On top of a gantry's vertical axis, one part closes the housing and the motor box behind it and carries a spring hanger and a conduit clip. Take the housing's top, its middle and the front face of its back wall as datum: the housing is 97 wide, ends 36 ahead, and has M4 screw ports 39 to each side and 2 behind; the box ends 88 behind. The hanger stands on top, on two M3 screws 42 to the left, 14.5 and 23.5 ahead, and is pulled down with 18 N; a front cover needs M3 threads 10 to each side in the front edge. The clip faces backward 153 behind, centred 17 to the right, with M3 screws 40 apart and up to 10 N from the conduit, and a drag chain fills the space from 91 to 129 behind, right of a line 13 right of the middle. Yearly need: 200.

The outline is irregular but flat, so it is laser-cut from 5052 sheet, then drilled, countersunk and tapped. A plate 97 x 124 covers housing and box. A neck 32 wide runs back beside the chain's end, and a cross-piece 66 x 16 behind the chain carries the clip.

The edges set the thickness. Cover and clip both screw into them, and an M3 thread in 6 mm leaves 1.5 on each side. With 6 mm the neck is strong enough as well: 10 N at the conduit's middle, on an 81 mm lever, gives 810 N mm over 192 mm³, or 4.2 MPa.

The two M4 screws into the housing are countersunk, so the top stays flat. The hanger's screws come up from below through plain holes, so its threads are in the hanger. Corners are rounded by 2 because hands and cables pass here.

The model, in FreeCAD:

```python
"""Z top cap. x points up, y to the left and z ahead; the housing's top lies at x = 176."""

import math
import FreeCAD as App
import Part
from FreeCAD import Vector

UP, DOWN, RIGHT, LEFT = Vector(0, 0, 1), Vector(0, 0, -1), Vector(1, 0, 0), Vector(-1, 0, 0)
BOTH = (-1, 1)
PITCH = {3: 0.5}
CLEARANCE = {3: 3.4, 4: 4.5}

HEIGHT = 652
THIN_PLATE = 2
CLIP_T = 1.5
CLIP_SPAN = 40
Z_MIDDLE = 470
Z_W = 97
Z_FRONT = 36
Z_CAP_T = 6
Z_TOP = HEIGHT - Z_CAP_T - Z_MIDDLE
Z_PORT = (39, -2)
BOX_REAR = -88
SLIDE_TOP = 41
TOOL_PLATE_T = 8
TOOL_FACE = SLIDE_TOP + TOOL_PLATE_T
SHORT_POST = 7.5
LONG_POST = 28.5
UPPER_POST_Y, UPPER_POST_Z = 43, TOOL_FACE + SHORT_POST - LONG_POST
CAP_NECK, CAP_TAIL = (-8, 24), (-153, -137)  # the top cap reaches over the chain's cables and carries the conduit's clip


def disc(d, z0, z1, places, way):
    """Cylinders at the places, from z0 to z1 along way."""
    return [Part.makeCylinder(d / 2, z1 - z0, p + way * z0, way) for p in places]


def clearance(d, grip, places, way, sunk=False):
    """Clearance holes for a screw pattern, countersunk if sunk."""
    tools = disc(CLEARANCE[d], -grip, 0, places, way)
    if sunk:
        tools += [Part.makeCone(d / 2, 1.12 * d, 0.62 * d, p - way * (0.62 * d), way) for p in places]
    return tools


def tapped(d, length, grip, places, way):
    """Threads for a screw pattern, blind with the tap drill's run-on."""
    end = grip + math.ceil(length - grip + 2 * PITCH[d])
    return (disc(d, -end, -grip, places, way)
            + disc(d - PITCH[d], -end - 3 * PITCH[d], -end, places, way))


clip, ear = -17, CLIP_SPAN / 2 + 5
outline = [
    (-Z_W / 2, Z_FRONT),
    (-Z_W / 2, BOX_REAR),
    (CAP_NECK[0], BOX_REAR),
    (CAP_NECK[0], CAP_TAIL[1]),
    (clip - ear, CAP_TAIL[1]),
    (clip - ear, CAP_TAIL[0]),
    (CAP_NECK[1], CAP_TAIL[0]),
    (CAP_NECK[1], BOX_REAR),
    (Z_W / 2, BOX_REAR),
    (Z_W / 2, Z_FRONT),
]
points = [Vector(Z_TOP, y, z) for y, z in outline]
cap = Part.Face(Part.makePolygon(points + points[:1])).extrude(RIGHT * Z_CAP_T)
cap = cap.makeFillet(2, [e for e in cap.Edges if e.BoundBox.XLength > Z_CAP_T / 2])

cap_screws = [Vector(Z_TOP + Z_CAP_T, t * Z_PORT[0], Z_PORT[1]) for t in BOTH]
hanger_screws = [Vector(Z_TOP, UPPER_POST_Y - 1, UPPER_POST_Z - z) for z in (4.5, 13.5)]
cover_screws = [Vector(Z_TOP + Z_CAP_T / 2, y, Z_FRONT + THIN_PLATE) for y in (-10, 10)]
clip_screws = [Vector(Z_TOP + Z_CAP_T / 2, clip + s * CLIP_SPAN / 2, CAP_TAIL[0] - CLIP_T) for s in BOTH]

tools = clearance(4, Z_CAP_T, cap_screws, RIGHT, sunk=True)
tools += clearance(3, Z_CAP_T, hanger_screws, LEFT)
tools += tapped(3, 8, THIN_PLATE, cover_screws, UP)
tools += tapped(3, 8, CLIP_T, clip_screws, DOWN)
for tool in tools:
    cap = cap.cut(tool)

result = cap.removeSplitter()
Part.show(result)
```
